- Closes a wing servo's gear train, holds the upper ends of its shafts and carries two wing lugs. Datum: x from the lead end, y from the middle plane, z up from the joint.
- Deck below: 30 x 10, R1.5; a step 0.4 high, 0.6 inside the outline, cut back R1.2 round the screws.
- Bearing 5 x 8 x 2 at x 6.5, z 4.9 to 6.9, up to 263 N; a 4.8 spline passes through, its foot at z 7.85.
- Pins: Ø1.245 at x 12.875, to z 6.9, 218 N along y; Ø1.04 at x 17.875, to z 7.2, and x 22.875, to z 7.4.
- Gears turning: Ø8.25 at x 6.5, to z 2.2; Ø8.26 round the first two pins, to z 4.2 and 5.4; round the third Ø8.26 to z 1.8, Ø6.5 to 3.5, Ø2.5 to 5.65.
- Four M1.6 x 20 screws, heads 3 x 1.1, at x 1.5 and 28.5, y ±3.5; threads from z -9 to -14.
- Wing screws, 2 mm, along y at x -3 and 33, z 4; lugs 2 thick, up to 115 N along y on one.
- Yearly: 5,000.

Gears of 8.26 inside a 10 mm body leave little wall, and the pins press hard, so this is milled 6061-T6. The gear room is 8.86 wide with walls of 0.57. It has three ceilings, each 0.1 above the gear below it, so the metal round the pins stays as deep as possible. The first pin is held over 2.6: 218 / (2.6 x 1.245) = 67 MPa.

The bearing's seat leaves 1 mm at each side and 0.08 of end float. A Ø7.2 relief above it keeps the inner ring free. The bearing and the pins enter their holes 1.65 to 2.6 before the cover is down and, with only 0.005 to 0.01 of play, guide it on and set its place. A rebate takes the deck's step last, over 0.4, with 0.03 a side.

The screw heads, centred 1.5 from both faces, reach the outside, so their 1.2 deep recesses are open at the corners. That puts 4.2 of screw into the thread.

The lugs are 8 high with upright slots for adjustment; 115 x 3 / (8 x 2² / 6) gives 65 MPa at the root.

CAD program (build123d, mm):

```python
"""Top cover. The joint, z 0 in the brief, lies at RIM_Z = 28 here."""

import math
from collections import namedtuple
from build123d import *

LENGTH, THICK, CORNER_R = 30, 10, 1.5
FINE_BREAK = 0.1
TAB_OUT = 6
TAB_THICK = 2
TAB_R = 1.5
SLOT_WIDE = 2.4
SIDE_SLOT = 3
BASE_Z = TAB_OUT
SEAM_Z = BASE_Z + 13
RIM_Z = SEAM_Z + 9
TOP_Z = RIM_Z + 8
SCREW_IN = 1.5
SCREWS = [(x, y) for x in (SCREW_IN, LENGTH - SCREW_IN) for y in (SCREW_IN - THICK / 2, THICK / 2 - SCREW_IN)]
SCREW_CLEAR = 1.7
RECESS_R, RECESS_DEEP = 1.7, 1.2
DECK_Z = RIM_Z + 0.4
DECK_IN = 0.6
DECK_NOTCH_R = 1.2
DECK_CORNER_R = 0.8  # the cover's rebate is cut with a 1.5 end mill
WINDOW_Z1 = BASE_Z + 19.4
FIT = 0.03  # a side, at the deck's step
LEAD_IN, PIN_LEAD_IN = 0.15, 0.1  # chamfers at seats and pin holes, as large as the thin walls allow
Teeth = namedtuple("Teeth", "module count shift addendum dedendum thinned")
SLOW_THINNED, FAST_THINNED = 0.005, 0.015  # a mesh's backlash is the sum of its two gears': 0.02
PINION_TEETH, WHEEL_TEETH = Teeth(0.2, 10, 0.35, 0.8, 1.2, SLOW_THINNED), Teeth(0.2, 40, -0.35, 1, 1, FAST_THINNED)  # three meshes alike
PINION_4_TEETH, OUTPUT_TEETH = Teeth(0.25, 20, 0, 1, 1.2, SLOW_THINNED), Teeth(0.25, 31, 0, 1, 1.2, FAST_THINNED)


def centres(one, other):
    return one.module * (one.count + other.count) / 2


OUT_X = 6.5
A_X = OUT_X + centres(OUTPUT_TEETH, PINION_4_TEETH)
B_X = A_X + centres(WHEEL_TEETH, PINION_TEETH)
C_X = B_X + centres(WHEEL_TEETH, PINION_TEETH)
Stub = namedtuple("Stub", "teeth d long pilot press")
PINION_STUB, PINION_4_STUB = Stub(PINION_TEETH, 2, 1, 1.75, 0.01), Stub(PINION_4_TEETH, 4.8, 1.8, 4.5, 0.005)
PINION_WIDE, PINION_4_WIDE = 2.05, 2.6
HUB_HIGH = 0.1
PIN_BORE = 1.05
PIN_A_BORE = 1.25
PIN_A_LONG, PIN_B_LONG, PIN_C_LONG = 9.1, 9.8, 6.6
PIN_A_Z, PIN_B_Z, PIN_C_Z = 25.8, WINDOW_Z1, 28.8  # the pins' lower ends, in the deck
SHIM_THICK = 0.1
END_FLOAT, HUB_FLOAT, BEARING_FLOAT = 0.1, 0.05, 0.08  # under the cover, between gears 1 and 3, and over the upper bearing
A_FLOOR_Z, B_FLOOR_Z = 27.7, 26.95
C_BOSS_Z = 30.4
WHEEL_1_Z = B_FLOOR_Z + SHIM_THICK
WHEEL_1_TOP = WHEEL_1_Z + PINION_STUB.long
WHEEL_2_TOP = C_BOSS_Z + SHIM_THICK + PINION_STUB.long
WHEEL_3_Z = WHEEL_1_TOP + 2 * (PINION_WIDE + HUB_HIGH) + HUB_FLOAT
WHEEL_4_Z = A_FLOOR_Z + SHIM_THICK + PINION_4_WIDE
OUTPUT_Z = 27.5
SEAT_AT = 5.4
Bearing = namedtuple("Bearing", "bore outside wide ring")
UPPER = Bearing(5, 8, 2, 0.35)  # MR85
SEAT_PLAY = 0.005
UPPER_Z = OUTPUT_Z + SEAT_AT
CEILING_Z = WHEEL_4_Z + PINION_4_STUB.long + END_FLOAT
WHEEL_3_ROOF_Z = WHEEL_3_Z + PINION_STUB.long + END_FLOAT
PINION_2_ROOF_Z = WHEEL_2_TOP + PINION_WIDE + HUB_HIGH + END_FLOAT
GEAR_ROOM_D = THICK - 2 * (DECK_IN - FIT)
WHEEL_3_ROOM_D, PINION_2_ROOM_D = 8.85, 3.2  # the first grazes the hole of pin A, whose load lies across the case
BEARING_ROOF_Z, BEARING_RELIEF_D, RELIEF_DEEP = UPPER_Z + UPPER.wide + BEARING_FLOAT, 7.2, 0.15
SPLINE_HOLE_D = 5.3
COVER_PINS = [(A_X, PIN_A_BORE, PIN_A_Z + PIN_A_LONG + END_FLOAT, CEILING_Z), (B_X, PIN_BORE, PIN_B_Z + PIN_B_LONG + END_FLOAT, WHEEL_3_ROOF_Z),
              (C_X, PIN_BORE, PIN_C_Z + PIN_C_LONG + END_FLOAT, PINION_2_ROOF_Z)]  # x, hole, end, mouth


def rounded_outline(corners):
    """A face through corners (x, y, radius)."""
    with BuildSketch(mode=Mode.PRIVATE) as face:
        Polygon(*[corner[:2] for corner in corners], align=None)
        for x, y, radius in corners:
            if radius:
                fillet(face.vertices().sort_by_distance((x, y, 0))[0], radius)
    return face.sketch


def box_corners(x0, x1, half, radius):
    return [(x0, -half, radius), (x1, -half, radius), (x1, half, radius), (x0, half, radius)]


def deck_corners(grow=0):
    """The deck's step, cut back round the four screws; grown, it is the cover's rebate."""
    end, side, notch = DECK_IN - grow, THICK / 2 - DECK_IN + grow, DECK_NOTCH_R - grow
    x, y = SCREW_IN + notch, THICK / 2 - SCREW_IN - notch
    front = [(end, -y, DECK_CORNER_R), (x, -y, notch), (x, -side, DECK_CORNER_R)]
    front += [(LENGTH - u, v, radius) for u, v, radius in reversed(front)]
    return front + [(u, -v, radius) for u, v, radius in reversed(front)]


CASE_CORNERS = box_corners(0, LENGTH, THICK / 2, CORNER_R)


def prism(face, z0, z1, mode=Mode.ADD):
    extrude(Pos(0, 0, z0) * face, z1 - z0, dir=(0, 0, 1), mode=mode)


def barrel(x, y, d, z0, z1, mode=Mode.ADD):
    with Locations((x, y, (z0 + z1) / 2)):
        Cylinder(d / 2, z1 - z0, mode=mode)


def bore(x, y, d, z0, z1):
    barrel(x, y, d, z0, z1, Mode.SUBTRACT)


def sink(x, y, d, z, up, size=LEAD_IN):
    """A 45 degree lead-in on a hole whose mouth at z looks up (1) or down (-1)."""
    with Locations(Location((x, y, z - up * size / 2), (90 - 90 * up, 0, 0))):
        Cone(d / 2, d / 2 + size, size, mode=Mode.SUBTRACT)


def tab_edges(part):
    """The edges that lie in the tabs' two broad faces."""
    return [edge for face in part.faces().filter_by(Plane.XZ) if math.isclose(abs(face.center().Y), TAB_THICK / 2) for edge in face.edges()]


with BuildPart() as cover:
    with BuildSketch(Plane.XZ):
        with Locations((LENGTH / 2, (RIM_Z + TOP_Z) / 2)):
            RectangleRounded(LENGTH + 2 * TAB_OUT, TOP_Z - RIM_Z, TAB_R)
            with GridLocations(LENGTH + TAB_OUT, 0, 2, 1):
                SlotCenterToCenter(SIDE_SLOT, SLOT_WIDE, rotation=90, mode=Mode.SUBTRACT)
    extrude(amount=TAB_THICK / 2, both=True)
    chamfer(tab_edges(cover), FINE_BREAK)
    prism(rounded_outline(CASE_CORNERS), RIM_Z, TOP_Z)
    chamfer([edge for edge in cover.edges().filter_by(Axis.X) if math.isclose(abs(edge.center().Y), THICK / 2)], FINE_BREAK)
    for x, y in SCREWS:
        bore(x, y, SCREW_CLEAR, RIM_Z, TOP_Z)
        with BuildSketch(Plane.XY.offset(TOP_Z)):
            with Locations((x + math.copysign(RECESS_R, x - LENGTH / 2), y + math.copysign(RECESS_R, y))):
                RectangleRounded(4 * RECESS_R, 4 * RECESS_R, RECESS_R)
        extrude(amount=-RECESS_DEEP, mode=Mode.SUBTRACT)
    # Inside: the rebate, the gears' room with its three ceilings, the bearing's seat and the pins' holes.
    prism(rounded_outline(deck_corners(FIT)), RIM_Z, DECK_Z + END_FLOAT, Mode.SUBTRACT)
    with BuildSketch(Plane.XY.offset(RIM_Z)):
        with Locations(((OUT_X + C_X) / 2, 0)):
            SlotCenterToCenter(C_X - OUT_X, GEAR_ROOM_D)
    extrude(amount=CEILING_Z - RIM_Z, mode=Mode.SUBTRACT)
    bore(B_X, 0, WHEEL_3_ROOM_D, CEILING_Z, WHEEL_3_ROOF_Z)
    bore(C_X, 0, PINION_2_ROOM_D, CEILING_Z, PINION_2_ROOF_Z)
    bore(OUT_X, 0, UPPER.outside + SEAT_PLAY, CEILING_Z, BEARING_ROOF_Z)
    sink(OUT_X, 0, UPPER.outside + SEAT_PLAY, CEILING_Z, -1)
    bore(OUT_X, 0, BEARING_RELIEF_D, BEARING_ROOF_Z, BEARING_ROOF_Z + RELIEF_DEEP)
    bore(OUT_X, 0, SPLINE_HOLE_D, CEILING_Z, TOP_Z)
    for x, d, top, mouth in COVER_PINS:
        bore(x, 0, d, mouth, top)
        sink(x, 0, d, mouth, -1, PIN_LEAD_IN)

result = cover.part
```
